A drone's main battery socket lies against the underside of its hub plate, with its mouth at the rim. It needs something to hold it there and to cover the live joints behind it. 500 a year.

Measured back from the mouth, and sideways from the socket's centre line:

- Socket: 27 mm wide, 14 mm high, 30 mm long, with a groove 3 mm wide and 1 mm deep in each flank, centred 16 mm back. One flank has both its long edges cut at 45°, by 3.5 mm.
- Two 6.3 mm leads run from it to solder pads centred 53.5 mm back, each at most 12 mm long.
- M2.5 nuts, 5.1 mm across and 4 mm high, are soldered to the plate 5.5 and 26.5 mm back, 18.8 mm to each side.
- A leg's flange passes 5.1 mm from the axis of each front nut. A rod crosses 66.5 mm back.
- Hands plug and unplug it: 100 N either way.
- The joints carry 32 A steadily and 127 A at peak.

Bare joints at 127 A call for a flame-retardant cover, so I use the V0 grade of glass-filled nylon. Moulded, a single cap holds the socket and covers leads and pads.

It is 61.5 mm long with 2 mm walls, which closes it behind the pads and stops 5 mm short of the rod. The inside is 14 mm high, so the plate and the roof hold the socket between them. Two ribs enter the grooves in its flanks and take the push and pull of the plug. Their draft lets them first touch the grooves' straight walls at the roof, and there the socket's cut edges leave the load to one rib, which engages by 0.9 mm. The socket's nylon yields at about 50 MPa, so 100 N needs 2 mm²: the rib beds in over 2.4 mm of its height, by about 0.1 mm, and holds.

The core shuts against the cavity at the open mouth, and 3° of draft lets it do so without scraping. Four bosses fit over the nuts, with a 2.5 mm floor under each for the screw head. They are 9 mm across, which leaves 0.6 mm to the legs' flanges.

The model, in build123d:

```python
"""Socket holder, drawn upside down: z = 0 on the plate's underside, and +z points down from it; x = 0 at the mouth, and -x runs back."""

import math
from build123d import *

DRAFT = 1
FRAME_HOLE = 2.9
QS8 = dict(pitch=13, wide=27, high=14, body=30, nose=13, shroud=1.2, plug=28)
QS8_GROOVE = (16, 3, 1)  # in the socket's flanks: from the mouth, width, depth
HOLDER_L, HOLDER_T, HOLDER_PLAY = 61.5, 2, 0.2  # it holds the socket, and covers its leads and their solder pads
HOLDER_DRAFT = 3  # its core shuts on the cavity at the mouth
HOLDER_SCREWS, HOLDER_BOSS_D, HOLDER_EAR = [(x, y) for x in (-5.5, -26.5) for y in (-18.8, 18.8)], 9, 2.5
NUT_D = 5.1
NUT_H = 4
BASED = (Align.CENTER, Align.CENTER, Align.MIN)


def lean(depth, angle=DRAFT):
    return depth * math.tan(math.radians(angle))


HOLDER_INSIDE = QS8["wide"] + 2 * HOLDER_PLAY + 2 * lean(QS8["high"], HOLDER_DRAFT)


def holder_room():
    """The room for the socket and its leads, open at the mouth, and the pockets for the nuts."""
    high, (back, wide, deep) = QS8["high"], QS8_GROOVE
    with BuildPart() as room:
        with BuildSketch() as plan:
            with Locations((HOLDER_T, 0)):
                Rectangle(HOLDER_L, HOLDER_INSIDE, align=(Align.MAX, Align.CENTER))
            fillet(plan.vertices().group_by(Axis.X)[0], HOLDER_T)
            with Locations((-back, 0)), GridLocations(0, HOLDER_INSIDE, 1, 2):  # two ribs, in the socket's grooves, take the push and pull of the plug
                Rectangle(wide - HOLDER_PLAY - 2 * lean(high, HOLDER_DRAFT), 2 * deep + HOLDER_PLAY, mode=Mode.SUBTRACT)
        extrude(amount=high, taper=HOLDER_DRAFT)
        with Locations(*HOLDER_SCREWS):
            Cone(NUT_D / 2 + HOLDER_PLAY + lean(NUT_H), NUT_D / 2 + HOLDER_PLAY, NUT_H, align=BASED)
            Cylinder(FRAME_HOLE / 2, NUT_H + HOLDER_EAR, align=BASED)
    return room.part


with BuildPart() as holder:
    with BuildSketch() as plan:
        Rectangle(HOLDER_L, HOLDER_INSIDE + 2 * HOLDER_T, align=(Align.MAX, Align.CENTER))
        fillet(plan.vertices().group_by(Axis.X)[0], 2 * HOLDER_T)
    extrude(amount=QS8["high"] + HOLDER_T, taper=HOLDER_DRAFT)
    chamfer(holder.edges().group_by(Axis.Z)[-1].sort_by(Axis.X)[:-1], HOLDER_T / 2)
    with BuildSketch(), Locations(*HOLDER_SCREWS):
        Circle(HOLDER_BOSS_D / 2)
    extrude(amount=NUT_H + HOLDER_EAR, taper=DRAFT)
    add(holder_room(), mode=Mode.SUBTRACT)

result = holder.part
```
